A laser scanner has to look out just above the lid of a robot's base, with its body sunk through a 53 mm square window in that lid. The scanner is 50 mm square, weighs 130 g and has four M3 threads in its underside on a 36 mm square; that underside must lie 24.5 mm below the lid's lower face, level and centred on the window. Four M4 threads in the lid, on a rectangle 84 mm across and 30 mm fore and aft round the same centre, are there to hold it, with screws driven from below. The yearly need is 1,500.

The scanner needs a level seat hung below a plate, and a hat section gives that in one piece: a floor, two walls and two flanges. I laser cut it from 2 mm 5052 aluminium and bend it four times, at an inside radius of one thickness. For 130 g the sheet is more than strong enough; it mainly keeps the scan level.

The floor's upper face lies 24.5 mm below the flanges' upper faces, which sets the scanner's height directly against the lid. The walls stand 56 mm apart inside, so the 50 mm scanner drops in with 3 mm on each side. The flanges reach 51 mm from the centre and carry the four 4.5 mm holes, clear of the bends. The hanger is as deep as the scanner, 50 mm, and open at front and back, which leaves a way out for the cable.

The part in OpenSCAD (millimetres):

```openscad
// Scanner hanger.

$fn = 96;

WALL = 3;
CLEAR_3 = 3.4;
CLEAR_4 = 4.5;
DECK = 5;
SHEET = 2;
BASE_TOP = 179;
LID_Z = BASE_TOP - WALL - DECK;
SCANNER = [50, 28, 18];
SCANNER_Z = 146.5;
SCANNER_HOLES = 36;
HANGER_WALL = 28;
HANGER_FLANGE = 51;
HANGER_HOLES = [84, 30];

height = LID_Z - SCANNER_Z + SHEET;
eps = 0.01;

// Points of a quarter or other arc, from angle a to angle b.
function arc(centre, r, a, b) =
    let (n = ceil($fn * abs(b - a) / 360))
    [for (i = [0:n]) let (t = a + (b - a) * i / n) centre + r * [cos(t), sin(t)]];

// A hat section of SHEET: floor on 0, walls inside at wall, flanges that end at height.
module hat(wall, flange, height) {
    inner = SHEET; // bend radii
    outer = 2 * SHEET;
    low = [wall + SHEET - outer, outer];
    high = [wall + outer, height - outer];

    for (side = [0, 1])
        mirror([side, 0])
            polygon(concat(
                [[0, 0]],
                arc(low, outer, -90, 0),
                arc(high, inner, 180, 90),
                [[flange, height - SHEET], [flange, height]],
                arc(high, outer, 90, 180),
                arc(low, inner, 0, -90),
                [[0, SHEET]]
            ));
}

// Four through holes, spaced by pitch in x and y.
module holes(pitch, d) {
    for (x = [-1, 1], y = [-1, 1])
        translate([x * pitch[0] / 2, y * pitch[1] / 2, -eps])
            cylinder(d = d, h = height + 2 * eps);
}

module hanger() {
    difference() {
        rotate([90, 0, 0])
            linear_extrude(SCANNER[0], center = true)
                hat(HANGER_WALL, HANGER_FLANGE, height);
        holes(HANGER_HOLES, CLEAR_4);
        holes([SCANNER_HOLES, SCANNER_HOLES], CLEAR_3);
    }
}

hanger();
```
